- Fixes one landing leg to the underside of a drone's hull.
- Datum: the point where the leg's axis meets the flat underside. x points outward, y along the hull.
- The leg is a 22 mm aluminium tube with a 1 mm wall. It leans 20° from the vertical, foot outward, and its upper end lies 15 mm down the axis from the datum.
- The hull has M5 threads at x = −22 and +13, y = ±24.
- The flat strip runs from x = −35 to +27. It is the open side of a ribbed moulding: a plate bears on the threads' 11 mm bosses and on the rims of walls and ribs, with hollows between them.
- Hardest landing: 1,000 N up the leg and 33 N m in the plane of its lean.
- A bent leg must be replaceable with hand tools.
- Mud, water, fertiliser.
- 4,000 a year.

At 4,000 a year, a slanting sleeve on a flat plate is a job for one moulding. PA6-GF30 has the stiffness for the 33 N m and does not corrode in fertiliser.

The sleeve holds the tube over 68 mm, which spreads the moment into modest side forces. Its wall is 3.1 to 3.4 mm. A slit on the outer side and two M4 bolts clamp the tube, so a bent leg slides out once they are loosened.

The plate is 4.6 mm thick and 64 mm long along the hull, and it takes the four M5 screws. A 3.2 mm rib joins plate and sleeve in the plane of the lean, where the moment acts.

A moulded bore needs draft, and a tapered hole would grip the tube at one end only. The bore is therefore moulded small and drilled to 22.2 mm. The slit stops 17 mm short of the bore's end, where the sleeve cannot open; a 22 mm bore would leave the 22 mm tube no clearance there, and might hold the leg fast. The clamp takes up the 0.2 mm at its bolts, and the closed 17 mm keep it as play until a landing presses the leg against them.

CAD program (CadQuery, mm):

```python
"""Leg socket."""

import math
import cadquery as cq

DRAFT = 0.6
COVE = 1
BELLY = 612
SKID_X = 357
SKID_Z = 24
SPLAY = 20
LEG_D = 22
LEG_BORE = 22.2  # the leg must slide out past the slit's end, where the sleeve cannot open
LEG_SPAN = (13, 611)
CLAMP_LUG_Y = 7
CLAMP_GAP = 1.6
LEG_PLATE_T, LEG_PLATE_X, LEG_PLATE_HALF = 4.6, (111, 168), 32
LEG_BOLTS = [(x, y) for x in (121, 156) for y in (-24, 24)]
LEG_SLEEVE_FROM, LEG_CLAMP_AT, LEG_CLAMP_OUT = 543, (554, 578), 19


def tan(degrees):
    return math.tan(math.radians(degrees))


def lean(high):
    return high * tan(DRAFT)


LEG_FOOT = (SKID_X, 0, SKID_Z)
LEG_OUT = (math.cos(math.radians(SPLAY)), 0, math.sin(math.radians(SPLAY)))
ON_LEG = cq.Plane(origin=LEG_FOOT, xDir=LEG_OUT, normal=(0, -1, 0))  # sketch (out, up the leg)
LEG_SIDE = cq.Plane(origin=LEG_FOOT, xDir=(0, 1, 0), normal=LEG_OUT)  # sketch (y, up the leg)
LEG_LUGS = [(LEG_CLAMP_OUT - 2, up) for up in LEG_CLAMP_AT]


def turn(profile):
    """Revolves a profile of (radius, height) about the leg's axis."""
    return cq.Workplane(ON_LEG).polyline(profile).close().revolve(360, (0, 0, 0), (0, 1, 0))


def below(z):
    return cq.Workplane("XY", origin=(150, 0, z)).rect(200, 200).extrude(-200)


def clamp_lugs(body):
    """Cored ears either side of a slit, for M4 bolts."""
    lugs = cq.Workplane(ON_LEG).pushPoints(LEG_LUGS).circle(11.5 / 2).extrude(CLAMP_LUG_Y, both=True, taper=2)
    bolts = cq.Workplane(ON_LEG).workplane(offset=-12).pushPoints(LEG_LUGS).circle(4.5 / 2).extrude(24)
    body = body.union(lugs).cut(bolts)
    for way in (-1, 1):
        seats = (
            cq.Workplane(ON_LEG)
            .workplane(offset=way * 20)
            .pushPoints(LEG_LUGS)
            .circle(9.2 / 2)
            .extrude(-way * (20 - CLAMP_LUG_Y), taper=1)
        )
        body = body.cut(seats)
    return body


def leg_slit():
    low, high = LEG_SLEEVE_FROM - 1, LEG_CLAMP_AT[1] + 16
    return (
        cq.Workplane(LEG_SIDE)
        .workplane(offset=36)
        .center(0, (low + high) / 2)
        .rect(CLAMP_GAP + 0.6, high - low)
        .extrude(-27, taper=DRAFT)
    )


def make_leg_socket():
    """Drawn in the drone's x and z, but about y = 0, with Z up: the brief's datum lies at (143, 0, 612). One half is drawn and mirrored."""
    under = BELLY - LEG_PLATE_T

    sleeve = turn([
        (0, LEG_SLEEVE_FROM),
        (LEG_D / 2 + 2, LEG_SLEEVE_FROM),
        (LEG_D / 2 + 3.2, LEG_SLEEVE_FROM + 3),
        (LEG_D / 2 + 3.6, 640),
        (0, 640),
    ]).intersect(below(BELLY - 1))

    inner, outer = LEG_PLATE_X
    section = [
        (inner + (LEG_PLATE_T + 0.25) * tan(SPLAY), under - 0.25),
        (outer, under - 0.25),
        (outer, BELLY + 3),
        (inner - 3 * tan(SPLAY), BELLY + 3),
    ]
    plate = (
        cq.Workplane("XZ", origin=(0, LEG_PLATE_HALF, 0))
        .polyline(section)
        .close()
        .offset2D(lean(LEG_PLATE_HALF), "intersection")
        .extrude(2 * LEG_PLATE_HALF, taper=DRAFT)
    )

    # cove where the sleeve meets the plate
    socket = (
        sleeve.union(plate)
        .edges(cq.selectors.BoxSelector((120, -25, 600), (167, 25, 614), boundingbox=True))
        .fillet(COVE)
        .intersect(below(BELLY))
    )

    # rib, coved along its -Y side
    rib = (
        cq.Workplane("XZ", origin=(0, 1.6, 0))
        .polyline([(inner + 4, under + 1), (150, under + 1), (152, 552)])
        .close()
        .extrude(3.2)
    )
    socket = (
        socket.union(rib)
        .edges()
        .filter(
            lambda e: -1.7 < e.Center().y < -1.5
            and (e.geomType() != "LINE" or e.BoundingBox().zlen < 1)
        )
        .fillet(COVE)
    )

    half = cq.Workplane("XZ", origin=(150, 0, 550)).rect(200, 200).extrude(100)
    socket = socket.intersect(half).mirror("XZ", union=True)

    socket = clamp_lugs(socket)
    core = turn([
        (0, LEG_SLEEVE_FROM),
        (LEG_D / 2 - 0.3, LEG_SLEEVE_FROM),
        (LEG_D / 2 - 0.3 - lean(640 - LEG_SLEEVE_FROM), 640),
        (0, 640),
    ])
    bore = turn([
        (0, LEG_SLEEVE_FROM),
        (LEG_BORE / 2, LEG_SLEEVE_FROM),
        (LEG_BORE / 2, LEG_SPAN[1]),
        (0, LEG_SPAN[1] + LEG_BORE / 2 * tan(31)),
    ])
    bolts = (
        cq.Workplane("XY", origin=(0, 0, under - 1))
        .pushPoints(LEG_BOLTS)
        .circle(5.5 / 2)
        .extrude(LEG_PLATE_T + 1)
    )
    return socket.cut(core).cut(leg_slit()).cut(bore).cut(bolts)


result = make_leg_socket()
```
